A soft finned mat is wrapped round this core to make the scrubbing roller of a pool robot. The core turns under water at about 117 rpm and passes on 0.4 N m from one end.

The mat is 261 mm long and has a free bore of 39.1 mm; it should sit about 2% stretched. At each end an adapter plugs in. The adapters' faces are 262 mm apart, their plugs are 35.8 mm across and 16 mm long, and each plug has four slots 3.3 mm wide, at 90°, open outward from a 14 mm radius. If the robot is set down on an edge while still full of water, its whole 150 N can land on the middle of the roller. The inside floods with chlorinated water. 20,000 a year, and it should cost next to nothing.

The section is the same from end to end, so this is a PVC extrusion sawn to length: no mould, no rust, and no trouble with chlorine.

The outside is 40 mm, which stretches the mat's 39.1 mm bore by 2%. A 2 mm wall leaves a 36 mm bore for the plugs. Under 150 N at mid-span the bending moment is 150 × 260 / 4 = 9,750 N mm. With a section modulus of 2,160 mm³ that is under 5 MPa, so a thicker wall would gain nothing.

Four keys, 3 mm wide and 2 mm high, run along the bore and slide into the plugs' slots. At 17 mm radius, 0.4 N m puts 6 N on each, so the drive needs no glue or pins. The length is 260 mm, which leaves 1 mm at each end and lets a rough saw cut pass.

The part in FreeCAD (millimetres):

```python
"""Roller tube."""

import FreeCAD as App
import Part
from FreeCAD import Vector

BRUSH_LENGTH = 262
TUBE_PLAY = 1  # between each end of the tube and its adapter
TUBE_D, TUBE_WALL, TUBE_KEYS = 40, 2, 4
ROLLER_END = BRUSH_LENGTH / 2

half = ROLLER_END - TUBE_PLAY
base = Vector(0, 0, -half)


def tube_keys():
    key = Part.makeBox(3, 3, 2 * half, Vector(TUBE_D / 2 - 4, -1.5, -half))
    return [key.rotated(Vector(0, 0, 0), Vector(0, 0, 1), 360 * k / TUBE_KEYS)
            for k in range(TUBE_KEYS)]


tube = Part.makeCylinder(TUBE_D / 2, 2 * half, base)
tube = tube.cut(Part.makeCylinder(TUBE_D / 2 - TUBE_WALL, 2 * half, base))
tube = tube.multiFuse(tube_keys()).removeSplitter()

result = tube
Part.show(result)
```
